When a prosthetic thumb meets the fingers, the rounded edge of its end joint's link touches the object first. That edge is bare plastic and needs grip.

- Link's outside: 14.6 mm long, 11.4 mm wide, palm face 3.7 mm below its two pins, which are 8 mm apart. The edge between palm face and flank is rounded at 2.1 mm.
- Contact comes from a direction turned 58° from the palm side toward the closed flank, midway between the pins.
- The shells at both ends of the link move over its ends, so keep 1 mm or more away from these.
- The thumb's tip presses with about 1.2 N.
- Quantity: 20 a year.

Contact falls on a rounded edge and not on a face, so a flat patch would lift at its borders. I cast the pad in rubber to the link's shape, in a printed mould, and glue it on.

Seen from the direction of contact it is an oval of 11.4 x 7 mm with corners of 3.3 mm. The length leaves 1.6 mm free at each end of the link for the moving shells. The round ends offer no corner from which it could peel.

The thickness is 0.8 mm, measured from the link's surface, so the pad bends round the edge from the palm face onto the flank. Its border is cut along the direction of contact, so it thins out to a sharp edge over the last 1.3 mm on the palm face and 0.5 mm on the flank.

The part in CadQuery (millimetres):

```python
"""Thumb link pad. The rubber oval on the thumb's end link, from its palm face round the edge onto its closed flank.
Origin midway between the pins, in the middle of the link's width; the pad looks along -z, from where contact comes."""

import cadquery as cq

THUMB_JOINT = (8, 3.3, 11.4)  # pitch, radius, width
LOZENGE_BACK = 2.9  # the height of the smooth link's back
LOZENGE_UNDER, LOZENGE_SHOULDER, LOZENGE_CORNERS, LOZENGE_EDGE = 3.7, 2, (2.5, 3, 10), 2.1  # from the pins; radii at the palm side, shoulder and back
LINK_PAD = 0.8
THUMB_PAD, THUMB_PAD_TILT, THUMB_PAD_SHIFT = (11.4, 7, 3.3), 58, -0.4  # the oval on the thumb link's flank: length, width and corners; turned up from the palm side

pitch, radius, width = THUMB_JOINT


def lozenge(more=0.0):
    """The smooth outside of the joint's link, grown by so much."""
    rear, front, (under, shoulder, back) = -radius, pitch + radius, LOZENGE_CORNERS
    profile = (
        cq.Workplane("XZ", origin=(0, width / 2 + more, 0))
        .polyline([(rear, -LOZENGE_UNDER), (front, -LOZENGE_UNDER), (front, LOZENGE_SHOULDER),
                   (pitch / 2, LOZENGE_BACK), (rear, LOZENGE_SHOULDER)])
        .close()
    )
    if more:
        profile = profile.offset2D(more, "intersection")
    return (
        profile.extrude(width + 2 * more)
        .edges("|Y").edges(">>Z[1]").fillet(shoulder + more)
        .edges("|Y").edges("<Z").fillet(under + more)
        .edges("|Y").edges(">Z").fillet(back + more)
        .faces("|Y").edges().fillet(LOZENGE_EDGE + more)
    )


def seated(link):
    """A link moved from its own frame into the pad's."""
    return link.translate((-pitch / 2, 0, 0)).rotate((0, 0, 0), (1, 0, 0), THUMB_PAD_TILT)


pad_length, pad_width, pad_corners = THUMB_PAD

result = (
    cq.Workplane("XY", origin=(0, THUMB_PAD_SHIFT, -2))
    .rect(pad_length, pad_width)
    .extrude(-10)
    .edges("|Z").fillet(pad_corners)
    .intersect(seated(lozenge(LINK_PAD)))
    .cut(seated(lozenge()))
)
```
